- Carries a robot's tool flange on its last joint, past a lit ring. z = 0 is the end face of the joint's spigot, and z grows toward the tool; angles are seen from the joint.
- Spigot: Ø57.98, eight radial M3 threads at z = -5, every 45° from 0°; slot for a 3 mm dowel at radius 26.5, 11.25°. The Ø75 housing, Ø70 inside, starts at z = -9; fixed screw heads stand in it at radius 32, from z = -13 on. A rubber ring on Ø69 covers the screws.
- Lit ring with seals: Ø70 to 75, z = 8 to 17.
- Lamp board: Ø42.6, with six arms 10 wide, every 60° from 0°, out to radius 34, at z = 9 to 10.6, on 1 mm washers. Three M2.5 screws at radius 24.5, 60°, 180°, 300°.
- Flange: Ø58 pilot, seat at z = 18.5, six M3 threads at radius 25.5, every 60° from 30°; 2.5 mm pin hole at 39.5°.
- Wires pass the centre.
- 36 N m, any direction.
- 500 a year.

The load has to pass the lit ring without touching it, and the lamps have to shine out between. A crown of six posts does both. It is turned as a Ø57.92 sleeve with a 44 mm bore, then six windows 13 mm wide are milled through it for the board's arms.

Each post holds one M3 screw. The heads sit 3.2 mm deep in the floor of the Ø58 socket, so none shows at the tool. Drawn to 2.8 kN, the six hold 6 × 2.8 × 0.15 × 25.5 = 64 N m by friction, against 36. A pin hole in one post fixes the flange's angle.

On the joint's side, a collar takes the radial M3 screws in closed pockets under the rubber ring. The Ø40 middle leaves room for wires. 6061-T6 gives sound threads for the board's screws and polishes well.

CAD program (CadQuery, mm):

```python
"""Tool base. Here z = 0 is the collar's root, 1 mm on the joint's side of the spigot's end face, and z grows toward the joint."""

import math
import cadquery as cq

SEAM_RING, COVER_RING = 4.5, 3.5  # widths; the radial screws lie under the two
GAP = SEAM_RING + COVER_RING
LAND_Z, LAND_STEP = 7.7, 1  # beyond the screws the collar steps in to an unbroken land for the sleeve of the rubber ring over them
SEAT_CUTTER = 11  # the T-slot cutter (DIN 851) that rounds the ends of the screws' pockets
COLLAR = 11  # length of the collar round each socket
SOCKET_FLOOR = -1
PIN_D = 3
PIN_LENGTH = 6
PIN_INSET = 2.5
LEAD_IN = 0.5
FIT = 0.08  # play of plain pilots (H8/f7) and bonded seats, on the diameter
PIN_FIT = 0.02  # a dowel's reamed holes are so much tighter on one side, and wider on the other
CLEARANCE = 3.4
COUNTERBORE = (6, 3.2)

# the small joint
d, gear_d, socket = 75, 70, 58
count, radial_screw, pin_angle = 8, 3, 11.25
r = d / 2
collar = gear_d - 1
seat_r = collar / 2 - COUNTERBORE[1]
seat_height = COUNTERBORE[0]
seat_flat = seat_height - 0.5
seat_floor = (GAP - seat_height) / 2
pin_r = socket / 2 - PIN_INSET

LIGHT = 9
TOOL_BASE = 9
TOOL_ROOM = 40
CROWN_D, CROWN_BORE, CROWN_PILOT, WINDOW = 58, 44, 1.5, 13  # six posts carry the flange past the light ring
TOOL_SCREW_R = 25.5
CROWN_PIN, CROWN_PIN_ANGLE = 2.5, 39.5  # clocks the flange on one post
TOOL_BOARD_SCREW_R, TOOL_BOARD_ANGLES = 24.5, (60, 180, 300)


def polar(r, angle):
    return (r * math.cos(math.radians(angle)), r * math.sin(math.radians(angle)))


def section(*corners):
    """Half section of a round piece. A corner is (r, z) or (r, z, chamfer)."""
    points = []
    for i, (x, z, *leg) in enumerate(corners):
        if not leg:
            points.append((x, z))
            continue
        for near in (corners[i - 1], corners[(i + 1) % len(corners)]):
            step = cq.Vector(near[0] - x, near[1] - z, 0).normalized() * leg[0]
            points.append((x + step.x, z + step.y))
    return cq.Workplane("XZ").polyline(points).close()


face, tip = -TOOL_BASE, -TOOL_BASE - LIGHT - CROWN_PILOT
land = collar / 2 - LAND_STEP

base = section(
    (CROWN_BORE / 2, tip),
    ((CROWN_D - FIT) / 2, tip, LEAD_IN),
    ((CROWN_D - FIT) / 2, face),
    (r, face, 0.3),
    (r, 0, 0.3),
    (collar / 2, 0),
    (collar / 2, LAND_Z, LEAD_IN),
    (land, LAND_Z),
    (land, COLLAR, LEAD_IN),
    (socket / 2, COLLAR, LEAD_IN),
    (socket / 2, SOCKET_FLOOR),
    (TOOL_ROOM / 2, SOCKET_FLOOR, LEAD_IN),
    (TOOL_ROOM / 2, face),
    (CROWN_BORE / 2, face),
).revolve(360, (0, 0, 0), (0, 1, 0))

windows = (
    cq.Workplane("XY", origin=(0, 0, face))
    .polarArray(TOOL_SCREW_R, 0, 360, 6)
    .rect(14, WINDOW)
    .extrude(tip - face)
)
base = base.cut(windows)

# Pockets that sink the radial screws' heads in a collar. They are closed toward its end, and leave the land whole.
seats = (
    cq.Workplane("XY", origin=(0, 0, seat_floor))
    .polarArray(seat_r + SEAT_CUTTER / 2, 0, 360, count)
    .slot2D(seat_flat + SEAT_CUTTER, SEAT_CUTTER, 90)
    .extrude(seat_height)
)
base = base.cut(seats)

# radial screws
depth = seat_r - socket / 2 + 0.5
radial = (
    cq.Workplane("YZ", origin=(seat_r - depth, 0, GAP / 2))
    .circle((radial_screw + 0.3) / 2)
    .extrude(depth)
)
for k in range(count):
    base = base.cut(radial.rotate((0, 0, 0), (0, 0, 1), k * 360 / count))

# tool screws, board screws and the socket's pin, from the socket's floor
floor = cq.Workplane("XY", origin=(0, 0, SOCKET_FLOOR))
pin_hole = PIN_D - PIN_FIT
base = (
    base.copyWorkplane(floor)
    .polarArray(TOOL_SCREW_R, 30, 360, 6)
    .cboreHole(CLEARANCE, *COUNTERBORE)
    .copyWorkplane(floor)
    .pushPoints([polar(TOOL_BOARD_SCREW_R, a) for a in TOOL_BOARD_ANGLES])
    .hole(2.5, TOOL_BASE + SOCKET_FLOOR)
    .copyWorkplane(floor)
    .pushPoints([polar(pin_r, pin_angle)])
    .cboreHole(pin_hole - 0.2, pin_hole, PIN_LENGTH / 2, PIN_LENGTH / 2 + 0.7)
)

# the flange's pin, reamed from the crown's tip
crown_hole = CROWN_PIN - PIN_FIT
for hole_d, hole_depth in ((crown_hole, PIN_LENGTH / 2), (crown_hole - 0.2, PIN_LENGTH / 2 + 0.7)):
    base = base.cut(
        cq.Workplane("XY", origin=(0, 0, tip))
        .pushPoints([polar(TOOL_SCREW_R, CROWN_PIN_ANGLE)])
        .circle(hole_d / 2)
        .extrude(hole_depth)
    )

result = base
```
